A hanging tool's 50.8 mm boom runs through a square box and can be rolled by hand when its clamp is slack. Two of these parts, fixed on top of the boom inside the box, must stop the roll at 45° each way and keep the boom from sliding out. Measured from the boom's axis and the box's middle, the box's inner walls stand 44.45 mm away on all four sides. Each part sits on a 15 mm round flat, 24.3 mm above the axis and 37.15 mm along it, with an M5 thread in its centre. With the clamp slack, a hand on the tool's lowest handle can turn up to 94 N m against the pair. Twenty are needed a year, for indoor use.

The post has to meet the side wall at 45° and an end wall almost at once. I turn it from 14 mm aluminium bar, which drops into the 15 mm flat and stands 0.3 mm from the end wall. At 31.6 mm long its top is 55.9 mm from the boom's axis, and at 45° its rim reaches (55.9 + 7) × 0.707 = 44.5 mm, which is the wall. A round post needs no setting as it is screwed down.

Half of 94 N m on a 34.6 mm lever is 1.36 kN at the rim. Of that, 0.96 kN lies across the post and tips it with 30 N m, while as much presses its near edge down, so the foot needs about 2.4 kN of clamping. One M5 cap screw goes through a 5.5 mm hole. Its head sinks into a 9.5 mm counterbore 7 mm deep, so nothing stands above the rim that does the stopping.

The part in CadQuery (millimetres):

```python
"""Stop post. The centre of its foot is the origin, 24.3 mm above the boom's axis, and z points away from the boom."""

from math import cos, radians, sin
import cadquery as cq

CLEAR = {3: 3.4, 4: 4.5, 5: 5.5, 6: 6.6, 8: 9, 10: 11, 12: 13.5}
COUNTERBORE = {5: 9.5, 6: 11, 8: 14}
ROLL_RANGE = 45
BOX = 101.6
BOX_WALL = 6.35
POST_D, POST_SEAT, POST_SINK = 14, 24.3, 7
POST_L = round((BOX / 2 - BOX_WALL - POST_D / 2 * cos(radians(ROLL_RANGE))) / sin(radians(ROLL_RANGE)) - POST_SEAT, 1)

result = (
    cq.Workplane("XY")
    .circle(POST_D / 2)
    .extrude(POST_L)
    .faces(">Z")
    .workplane()
    .cboreHole(CLEAR[5], COUNTERBORE[5], POST_SINK)
)
```
